- End plate of a sheet-feeding slide; holds the far bearing of its ball screw.
- Datum: the screw's axis, x to the side, z up.
- Rail seats: ground tops at z = 0, x = 90 to 130 on both sides, tapped M8 at x = ±101. The beams below them have inner faces at x = ±85.
- Bearing housing: 60 mm pilot, four M6 on a 76 mm circle.
- The 25 mm screw is lowered in from above.
- Two support strips, 20 mm wide, rest on the plate at z = 65.9, with M5 screws at x = ±120.
- Buffer: M8 stud at (63, 20).
- Hoses pass below z = −53.
- Thrust along the screw: up to 4.3 kN. The plate must shift slightly along the screw before tightening.
- 40 a year.

The screw lies level with the rail seats, so a plate with shoulders resting on them takes the thrust with no tipping lever. Below the shoulders it narrows to 84 mm each side and drops between the beams with 1 mm to spare.

A 28 mm notch from the bore to the top edge lets the screw in. It also means that only the strip under the bore joins the two halves. That strip is 20 mm high, down to z = −50, just above the hoses. As a simple beam it sees 2.15 kN × 74 mm = 159 N m, about 130 MPa at 19 mm thickness. At this thickness S235 yields at 225.

Two M8 screws go down through the shoulders in 9 mm holes, which give the 0.5 mm of shift. At 16 kN each and a friction of 0.15 they hold 4.8 kN. Their heads are sunk 9 mm into the top edge.

The outline is laser-cut; shoulders and bore are milled in one setting, which fixes the screw's height over the rails.

The model, in build123d:

```python
"""Saddle rear. Here y is up, the brief's z; z runs along the screw, from the middle of the plate's thickness."""

import math
from build123d import *

def grid(xs, ys, z=0):
    return [(x, y, z) for x in xs for y in ys]


def pair(pitch, middle=0):
    return (middle - pitch / 2, middle + pitch / 2)


def square(circle, z=0, x=0, y=0):
    """Four points on a bolt circle."""
    return grid(pair(circle / math.sqrt(2), x), pair(circle / math.sqrt(2), y), z)


T13 = 12.7
T16 = 15.88
T19 = 19.05
PITCH = {3: 0.5, 4: 0.7, 5: 0.8, 6: 1, 8: 1.25, 10: 1.5, 12: 1.75, 20: 2.5}  # ISO metric coarse
CLEAR = {3: 3.4, 4: 4.5, 5: 5.5, 6: 6.6, 8: 9, 10: 11, 12: 13.5}
COUNTERBORE = {6: (11, 6.5), 8: (14, 8.5)}  # diameter and depth, for ISO 4762
GROUND_OFF = 0.4  # what grinding takes off a welded plate
LEAD_IN = 0.5
BACK = (0, 1, 0)
UP = (0, 0, 1)
TABLE_TOP = 750
RAIL_25 = dict(w=23, h=22, screw=6, sink=(11, 9), car=(84, 48, 40), holes=(35, 35), clear=5.5)  # profile rail, size 25
SEAT_T = 9.1
FEED_RAIL_X = 110
SCREW_PILOT = 60
SCREW_BOLTS = 76
SCREW_NOTCH = 28
FEED_BUFFER_AT = (63, 20)
CROSS_SEAT = TABLE_TOP + SEAT_T
SADDLE_Z, SADDLE_T = CROSS_SEAT + RAIL_25["car"][2], T13 - GROUND_OFF
SADDLE_BEAM = (50, 50, 4)
SADDLE_HALF, SADDLE_INSIDE = FEED_RAIL_X + SADDLE_BEAM[0] / 2, FEED_RAIL_X - SADDLE_BEAM[0] / 2
SADDLE_END_LOW = (-66, -50)
END_SCREW_X = 101
END_SCREW_SINK = 9
SHELF_TOP = SADDLE_Z + SADDLE_T
FEED_SEAT = SHELF_TOP + SADDLE_BEAM[1] + SEAT_T
CARRIAGE_Z = FEED_SEAT + RAIL_25["car"][2]
CLAMP_Z = CARRIAGE_Z + T16
SHEET_Z = CLAMP_Z + 35
INNER_STRIP = (20, 25)
INNER_STRIP_XS = pair(240)
STRIP_Z = SHEET_Z - INNER_STRIP[1]


def on(point, way=UP, x=None):
    """A place whose z axis points along way."""
    return Plane(point, x_dir=x, z_dir=way).location


def block(xs, ys, zs, mode=Mode.ADD):
    with Locations((sum(xs) / 2, sum(ys) / 2, sum(zs) / 2)):
        Box(abs(xs[1] - xs[0]), abs(ys[1] - ys[0]), abs(zs[1] - zs[0]), mode=mode)


def boss(d, length, way, points, mode=Mode.ADD):
    with Locations(*[on(p, way) for p in points]):
        Cylinder(d / 2, length, align=(Align.CENTER, Align.CENTER, Align.MIN), mode=mode)


def holes(d, depth, face, points):
    """Holes from points on a face that looks along face."""
    boss(d, depth, -Vector(face), points, Mode.SUBTRACT)


def bores(d, depth, face, points):
    """Through holes that fit a pin, bush or pilot, with a lead-in at both ends."""
    holes(d, depth, face, points)
    with Locations(*[place for p in points for place in (on(p, -Vector(face)), on(Vector(p) - Vector(face) * depth, face))]):
        Cone(d / 2 + LEAD_IN, d / 2 - LEAD_IN, 2 * LEAD_IN, align=(Align.CENTER, Align.CENTER, Align.MIN), mode=Mode.SUBTRACT)


def blind_threads(d, depth, face, points, pitch=None):
    """Blind tapped holes, drilled three pitches deeper than the thread."""
    pitch = pitch or PITCH[d]
    holes(d, depth, face, points)
    holes(round(d - pitch + 0.001, 1), depth + 3 * pitch, face, points)


def counterbores(d, sink, depth, face, points):
    """Holes for cap screws whose heads lie in a recess of sink: (diameter, depth)."""
    holes(CLEAR[d], depth, face, points)
    holes(*sink, face, points)


def outline(points, *corners):
    """A flat outline; corners are (radius, numbers of the points that it rounds)."""
    with BuildSketch() as s:
        with BuildLine():
            Polyline(*points, close=True)
        make_face()
        for radius, numbers in corners:
            fillet([s.vertices().sort_by_distance((*points[k], 0))[0] for k in numbers], radius)
    return Sketch([f if f.normal_at().Z > 0 else -f for f in s.faces()])


def screw_plate(points, buffer):
    """A 19 plate with a bore at the origin for a bearing housing; the screw drops in through the notch above it."""
    extrude(outline(points), T19 / 2, both=True)
    bores(SCREW_PILOT, T19, UP, [(0, 0, T19 / 2)])
    block(pair(SCREW_NOTCH), (0, 200), pair(T19), Mode.SUBTRACT)
    holes(6, T19, UP, square(SCREW_BOLTS, T19 / 2))
    holes(8, T19, UP, [(*buffer, T19 / 2)])


def saddle_end(low):
    """The screw is at the origin. The shoulders are milled in one setting with the bore, and are screwed down on the ground rail seats."""
    top, neck = STRIP_Z - FEED_SEAT, SADDLE_INSIDE - 1
    half = [(neck, low), (neck, 0), (SADDLE_HALF, 0), (SADDLE_HALF, top)]
    screw_plate(half + [(-x, y) for x, y in reversed(half)], FEED_BUFFER_AT)
    counterbores(8, (COUNTERBORE[8][0], END_SCREW_SINK), top, BACK, grid(pair(2 * END_SCREW_X), [top]))
    blind_threads(5, 17, BACK, grid(INNER_STRIP_XS, [top]))


with BuildPart() as p:
    saddle_end(SADDLE_END_LOW[1])

result = p.part
```
